Outdoor enclosure for meter electronics, 3,000 a year, IP67. Datum: neck axis x (toward the pipe) crosses display axis z.
- Display cover: M125 x 2, O-ring 120 x 2.5 in a 126 mm bore, stop face z 63. Terminal cover: same thread and seal, axis along y at z -55, stop face y 83. M4 lock screws: 77 and 75.5 mm off those axes, 63° from x toward the other cover. M4 earth clamp beside the terminal cover.
- Main board: 112 mm, at z 37, four M4 on 101 mm. Earthing terminal pillars: three M4 at x 0 and ±37, y 22, z -47.
- M16 bushing between the chambers: y 12, z -27.
- Three M20 entries, 24 mm hexagons, facing -y.
- Neck turns in a socket: 59 mm bore from x 94, 20° cone x 118 to 122, O-ring 54 x 2.5. Clamps press at x 93.5, outside radius 28. A 5 mm stop pin at radius 21.5 ends at x 116; a nut of radius 19.5 reaches x 102.

Neck load: 250 N along -z at x -61, which makes 41 Nm at the neck's O-ring.

Two chambers, a neck and many bosses in one sealed body make a die casting, in A380, with a slide for each chamber and draft on the cores. Mouths, foot and threads are machined, and the outside is powder-coated.

A 3 mm bulkhead and a 4 mm floor part the chambers, so opening the terminal side leaves the electronics shut. The cables enter at the back and pass under that floor to the terminals. The entries are 35 mm apart, which leaves 7 mm between the hexagons' corners.

The neck ends in a 58.9 mm foot with a cone, an O-ring groove and a 55 mm waist for the clamps. The wall is thinnest under the groove, 2.8 mm; 41 Nm gives about 7 MPa there. A 6 mm rib in the neck's bore comes in to 20.4 mm radius beside the nut: it clears that but meets the pin, and so limits the turn to 330°. The terminal pillars' seats are faced bare, to carry the earth.

The model, in CadQuery:

```python
"""Housing."""

import cadquery as cq
from math import cos, hypot, radians, sin, tan

HOUSING_OFF = 211
GROOVE_W = 3.4
GROOVE_DEPTH = 2
LEAD_W, LEAD_L = 1, 2  # lead-in for an O-ring
PLAY = 0.05  # a side, taken off each spigot
STOCK = 0.5  # on the machined faces of die castings
EDGE = 0.3  # chamfer on the cut edges that a hand meets
SLOPE = tan(radians(1.2))  # draft of the long cores
RELIEF_W = 3
TABLE_Z = 117
SOCKET_R, SOCKET_Z, FOOT_SEAL_Z = 29.5, 89, 108  # takes the foot of the housing
CONE_L, CONE = 4, tan(radians(20))  # the foot seats in a dry cone, which doubles the grip of the clamps and frees itself
HEEL_H = 0.5
RIB_R = 20.6
RIB_W = 6
BARREL_R, RIM_R, RIM_Z = 61, 67, 63
SIDE_Y, SIDE_Z, WALL = 83, -55, 4
PAD_Y = -68
ENTRY_Z = -79.5
ENTRY_PITCH = 35
ENTRY_D = 20
KEEL = [(-70, 50, -95, -64), (-45, 55.5, -102, -55), (-10, 62.5, -112.5, -22), (20, 66, -119.5, 2), (55, 67, -122, 12), (SIDE_Y + STOCK, 66, -121, 11)]
CABLE_WAY = [(-61, 48.5, -93.5, -67), (-43, 52, -98.5, -59), (-8, 58, -108.5, -26), (20, 62, -116, -2), (55, 63, -118, 8), (SIDE_Y + 2, 63, -118, 8)]
NECK_R, NECK_L, NECK_BORE_R, WAIST_R, WAIST_W = 30, 82.5, 25, 27.5, 5.5  # bore and waist
FOOT_X, WAIST_X = HOUSING_OFF - SOCKET_Z, HOUSING_OFF - TABLE_Z - HEEL_H
MOUTH_R, LEDGE_Z, FLOOR_Z, BULKHEAD_Y = 61, 37, -50, 8
FOOT = [(SOCKET_R - CONE_L * CONE, FOOT_X), (SOCKET_R - PLAY, FOOT_X - CONE_L + PLAY / CONE), (SOCKET_R - PLAY, WAIST_X - 1)]
BULKHEAD_T, BUSHING_Y, BUSHING_Z, BUSHING_D, BUSHING_PAD_R = 3, 12, -27, 16, 11.5  # a potted bushing M16 x 1.5 seals the chambers from each other
BUSHING = cq.Location((0, BUSHING_Y, BUSHING_Z), (1, 0, 0), -90)
BUSHING_IN = 10
POST_R, POST_D, STUD_X, STUD_Y = 50.5, 8, 37, 22  # posts for the boards
STUD_Z = -47
TAP_D = 4
TAP_DEPTH = 9.5


def polar(radius, angle):
    """A place on a circle about z, turned to face outward."""
    return cq.Location((0, 0, 0), (0, 0, 1), angle) * cq.Location((radius, 0, 0))


POSTS = [polar(POST_R, angle) for angle in (45, 135, 225, 315)]  # the display fits in quarter turns
FRONT, SIDE = cq.Location((0, 0, RIM_Z)), cq.Location((0, SIDE_Y, SIDE_Z), (1, 0, 0), -90)
ENTRIES = [cq.Location((k * ENTRY_PITCH, PAD_Y, ENTRY_Z), (1, 0, 0), 90) for k in (-1, 0, 1)]
STUDS = [cq.Location((side * STUD_X, STUD_Y, STUD_Z), (1, 0, 0), -90) for side in (-1, 0, 1)]  # faced and left bare, as they carry the earth
THREAD_R = 62.5
SEAL_R = 63
SEAL_L = 8.5
MOUTH_L = 24
MOUTH = [(SEAL_R + LEAD_W, 0), (SEAL_R, -LEAD_L), (SEAL_R, -SEAL_L)]
DISPLAY_COVER, TERMINAL_COVER = (68, 64.5, 51), (66.5, 60.5, 29)  # radius of the brim and of the crown, height
LOCK_OFF = 9
LOCK_TURN = 63
LUG_W = 9
LOCK_TAP = 9
LOCKS = [FRONT * polar(DISPLAY_COVER[0] + LOCK_OFF, LOCK_TURN), SIDE * polar(TERMINAL_COVER[0] + LOCK_OFF, -LOCK_TURN)]
LUGS = [*LOCKS, SIDE * polar(TERMINAL_COVER[0] + LOCK_OFF, 135)]  # the third takes the earth clamp


def placed(part, *places):
    """Copies of the part, one at each place."""
    return cq.Workplane().newObject([part.val().moved(place) for place in places])


def outline(points):
    """A flat face through the points, with the corners rounded that name a radius."""
    sketch = cq.Sketch().polygon([p[:2] for p in [*points, points[0]]])
    for u, v, radius in (p for p in points if len(p) == 3):
        sketch = sketch.vertices(cq.selectors.NearestToPointSelector((u, v, 0))).fillet(radius).reset()
    return sketch


def revolved(profile):
    return cq.Workplane("XZ").placeSketch(outline(profile)).revolve(360, (0, 0, 0), (0, 1, 0))


def prism(section, length):
    """A (y, z) section drawn along x, both ways."""
    return cq.Workplane("YZ", origin=(-length / 2, 0, 0)).placeSketch(outline(section)).extrude(length)


def ring(inner, outer, z, height):
    return revolved([(inner, z), (outer, z), (outer, z + height), (inner, z + height)])


def drafted(radius, z, height, slope=SLOPE):
    """A cone that narrows away from z, upward or downward."""
    return revolved([(0, z), (radius, z), (radius - slope * abs(height), z + height), (0, z + height)])


def tapped(depth, d=TAP_D, pitch=0.7):
    """A blind thread below z = 0, with the tap drill running on."""
    core = (d - pitch) / 2
    return revolved([(0, 0), (d / 2, 0), (d / 2, -depth), (core, -depth), (core, -depth - 2), (0, -depth - 2.6)])


def oval(y, half, bottom, top):
    """Four arcs across y: round ends, and crowns that meet them at 5 degrees of draft."""
    c, s, high = cos(radians(85)), sin(radians(85)), (top - bottom) / 2
    apart = (half - high) / (c + s - 1)
    r = half - apart * c
    u, v = (apart + r) * c, r * s
    return (
        cq.Workplane("XZ", origin=(0, y, bottom + high))
        .moveTo(u, -v)
        .threePointArc((half, 0), (u, v))
        .threePointArc((0, high), (-u, v))
        .threePointArc((-half, 0), (-u, -v))
        .threePointArc((0, -high), (u, -v))
        .wire()
        .val()
    )


def keel(rows):
    """The body that flows from the cable entries to the round terminal chamber."""
    return cq.Workplane(obj=cq.Solid.makeLoft([oval(*row) for row in rows]))


def corner(y, z):
    """All that lies before y and above z, with draft on both faces."""
    return prism([(-99, z - 99 * SLOPE), (y - (BUSHING_Z - z) * SLOPE, z, 3), (y + (99 - BUSHING_Z) * SLOPE, 99), (-99, 99)], 200)


def on_barrel(edge):
    p = edge.positionAt(0.3)
    return abs(hypot(p.x, p.y) - BARREL_R) < 0.01


def on_neck(edge):
    p = edge.positionAt(0.3)
    return p.x > 0 and abs(hypot(p.y, p.z) - NECK_R) < 0.6


def housing_outside():
    top = RIM_Z + STOCK
    barrel = revolved([(0, -72), (BARREL_R, -72), (BARREL_R, LEDGE_Z - 5, 4), (RIM_R + 0.5, LEDGE_Z + 2, 4), (RIM_R, top), (0, top)])
    body = keel(KEEL).union(barrel.rotate((0, 0, 0), (0, 0, 1), 90))
    body = body.edges("%BSPLINE").filter(on_barrel).fillet(8)
    neck = drafted(NECK_R + 0.6, FOOT_X + STOCK - NECK_L, NECK_L, SLOPE / 2)
    body = body.union(neck.rotate((0, 0, 0), (0, 1, 0), 90))
    body = body.edges("%BSPLINE").filter(on_neck).fillet(2)
    below = (
        cq.Workplane("XZ", origin=(0, LUG_W, 0))
        .polyline([(-40, -35), (40, 5), (40, -35)])
        .close()
        .extrude(2 * LUG_W)
    )
    lug = (
        cq.Workplane("XY", origin=(-7, 0, -22))
        .slot2D(17 + LUG_W + 1, LUG_W + 1)
        .extrude(22 + STOCK, taper=1.5)
        .cut(below)
    )
    return body.union(placed(lug, *LUGS))


def housing_cores():
    """The electronics chamber, the terminal chamber with the cable way under the bulkhead, and the bore of the neck"""
    barrel = drafted(BARREL_R - 3.2, LEDGE_Z, FLOOR_Z - LEDGE_Z - 15, SLOPE * 0.8)

    post_r, web = POST_D / 2 + 1.1, (WALL + 2) / 2
    meet = (post_r**2 - web**2) ** 0.5
    post = (
        cq.Workplane("XY", origin=(0, 0, LEDGE_Z - 100))
        .moveTo(meet, web)
        .threePointArc((-post_r, 0), (meet, -web))
        .lineTo(12, -web)
        .lineTo(12, web)
        .close()
        .extrude(100, taper=0.6)
    )
    electronics = (
        barrel.union(drafted(MOUTH_R, RIM_Z + STOCK, LEDGE_Z - RIM_Z - STOCK, 1.5 * SLOPE))
        .cut(keel(KEEL).cut(corner(BULKHEAD_Y - BULKHEAD_T, FLOOR_Z)))
        .cut(placed(post, *POSTS))
    )

    terminals = (
        placed(drafted(MOUTH_R, STOCK, PAD_Y - SIDE_Y, SLOPE * 0.7), SIDE)
        .intersect(keel(CABLE_WAY))
        .cut(corner(BULKHEAD_Y, FLOOR_Z - WALL))
        .cut(placed(drafted(POST_D / 2 + 1, -16, 16 + STOCK, 2 * SLOPE), *STUDS))
        .cut(placed(drafted(BUSHING_PAD_R + 0.5, -5, 5 + STOCK, 4 * SLOPE), BUSHING))
    )

    spread = 2 * NECK_L * tan(radians(0.6))
    rib = (
        cq.Workplane("YZ", origin=(FOOT_X + STOCK, 0, -RIB_R - 5))
        .rect(RIB_W, 10)
        .workplane(offset=-NECK_L)
        .rect(RIB_W + spread, 10 + spread)
        .loft()
    )
    neck = (
        drafted(NECK_BORE_R, FOOT_X + STOCK, -NECK_L, SLOPE * 0.8)
        .rotate((0, 0, 0), (0, 1, 0), 90)
        .cut(rib)
        .cut(barrel)
    )
    return electronics, terminals, neck


relief = RELIEF_W - MOUTH_L
housing = housing_outside()
for core in housing_cores():
    housing = housing.cut(core)

mouth = revolved([(0, 1), (90, 1), (90, 0), *MOUTH, (THREAD_R, -SEAL_L), (THREAD_R, relief), (THREAD_R + 0.25, relief), (THREAD_R + 0.25, -MOUTH_L), (0, -MOUTH_L)])
for place in (FRONT, SIDE):
    housing = housing.cut(placed(mouth, place))

# the foot, with its O-ring groove and the waist for the clamps
for turned in (
    revolved([(0, FOOT_X), *FOOT, (35, WAIST_X - 1), (35, FOOT_X + 1), (0, FOOT_X + 1)]),
    ring(SOCKET_R - GROOVE_DEPTH, 35, HOUSING_OFF - FOOT_SEAL_Z, -GROOVE_W),
    ring(WAIST_R, 35, WAIST_X, -WAIST_W),
):
    housing = housing.cut(turned.rotate((0, 0, 0), (0, 1, 0), 90))

bushing_seat = revolved([(0, 1), (BUSHING_PAD_R + 1, 1), (BUSHING_PAD_R + 1, 0), (BUSHING_D / 2, 0), (BUSHING_D / 2, -BUSHING_IN), (0, -BUSHING_IN)])
stud_facing = cq.Workplane().circle(POST_D / 2 + 2).extrude(1)
pad_facing = cq.Workplane("XZ", origin=(0, PAD_Y, 0)).rect(300, 300).extrude(10)
entry = cq.Workplane().circle(ENTRY_D / 2).extrude(-8)
housing = (
    housing.cut(placed(bushing_seat, BUSHING))
    .cut(placed(stud_facing, *STUDS))
    .cut(pad_facing)
    .cut(placed(entry, *ENTRIES))
    .cut(placed(tapped(LOCK_TAP), *LUGS))
    .cut(placed(tapped(TAP_DEPTH), *STUDS, *[cq.Location((0, 0, LEDGE_Z)) * post for post in POSTS]))
)
for face in (">Z", ">Y", "<Y"):
    housing = housing.newObject(housing.faces(face).val().outerWire().Edges()).chamfer(EDGE)

result = housing
```
